Round workpieces, 45 to 55 mm in diameter and up to 2.5 kg, are held between two swinging gripper jaws. Design the finger for one jaw; both are alike. 1,200 a year.

Origin: the jaw's pivot, 28 mm from the gripper's centre line; x outward, z up, jaw parallel.
- Jaw arm: 16 mm wide, from x 1 to x 14, ending at z -69.5. Its flat seat is at x 14, free from z -38 down.
- Two M5x22 screws come through the arm from the inside at z -46.5 and -63.5, heads at x 1. Both holes have locating sleeves of 9 mm, which stand 1.9 mm out of the seat.
- The work's axis runs across the jaw at z -113.5, and the work must centre itself.
- Jaw torque: 27.5 Nm at 6 bar; up to 78 Nm at 8 bar while this jaw alone meets the work.
- Nothing below z -160.
- Dry workshop; low swinging mass is wanted.

A notch of 120° centres round work. Its flanks would meet at x 0.5, so with the jaws parallel the pair fits work of 49 mm, near the middle of the range. With its root rounded the notch is 10.8 mm deep, and even 55 mm work touches its straight flanks.

I mill the finger from 16 mm thick 7075-T6, light and strong, and anodise it clear. It runs down behind the arm, 11 mm thick, then steps in beneath it towards the work. The step starts 0.3 mm below the arm, so only the seat and the sleeves locate the finger.

The screws end in M5 threads in the finger, with about 7 mm of engagement behind the sleeve seats. The lower hole is the weakest section. The worst push is 78 / 0.1135 = 687 N, which at a lever of 50 mm gives about 200 MPa, well below the alloy's yield. The back tapers from the height of the notch down, where little strength is needed, and this saves mass at the tip.

The model, in CadQuery:

```python
"""Finger."""

from math import radians, tan
import cadquery as cq

BREAK = 0.3  # chamfer on the sleeve seats' mouths, and the gap below the arm
SLEEVE_D = 9
SLEEVE_SEAT = 2.1
CHEEK_R = 14
ARM_X = 1
TANG_W = 16
TANG_END = 69.5
FINGER_SCREWS = (-46.5, -63.5)
FINGER_SEAT = TANG_END + BREAK
FINGER_TOP, FINGER_BACK, FINGER_KNEE, FINGER_END, FINGER_HEEL = 38.5, 25, 109.5, 138.5, 7
FINGER_FACE, FINGER_STEP, NOTCH_Z, NOTCH_DEPTH, NOTCH_ANGLE = -11.5, 82, 113.5, 12, 120
FINGER_R, STEP_R, FINGER_BREAK = 8, 3.2, 0.5


def corners(body, *points):
    """The body's edges along Y nearest to these (x, z) points."""
    edges = body.edges("|Y")
    return body.newObject([edges.edges(cq.selectors.NearestToPointSelector((x, 0, z))).val() for x, z in points])


def finger_blank():
    half = NOTCH_DEPTH * tan(radians(NOTCH_ANGLE / 2))
    seat, step = (CHEEK_R, -FINGER_SEAT), (ARM_X, -FINGER_STEP)
    lip, notch = (FINGER_FACE, half - NOTCH_Z), (FINGER_FACE + NOTCH_DEPTH, -NOTCH_Z)
    heel, knee = (FINGER_HEEL, -FINGER_END), (FINGER_BACK, -FINGER_KNEE)
    blank = (
        cq.Workplane("XZ", origin=(0, TANG_W / 2, 0))
        .polyline([(FINGER_BACK, -FINGER_TOP), (CHEEK_R, -FINGER_TOP), seat, (ARM_X, -FINGER_SEAT), step, (FINGER_FACE, -FINGER_STEP),
                   lip, notch, (FINGER_FACE, -half - NOTCH_Z), (FINGER_FACE, -FINGER_END), heel, knee])
        .close()
        .extrude(TANG_W)
    )
    blank = corners(blank, lip, notch, heel, knee).fillet(FINGER_R)
    return corners(blank, step).fillet(STEP_R)


finger = finger_blank().faces("<Y or >Y").edges().chamfer(FINGER_BREAK)

# screw holes with sleeve seats, open toward -X
cheek = cq.Plane(origin=(CHEEK_R, 0, 0), xDir=(0, -1, 0), normal=(-1, 0, 0))
finger = (
    finger.copyWorkplane(cq.Workplane(cheek))
    .pushPoints([(0, z) for z in FINGER_SCREWS])
    .cboreHole(5, SLEEVE_D, SLEEVE_SEAT)
)
finger = (
    finger.edges("%CIRCLE")
    .filter(lambda e: abs(e.Center().x - CHEEK_R) < 0.01 and abs(e.Center().y) < 0.01)
    .chamfer(BREAK)
)

result = finger
```
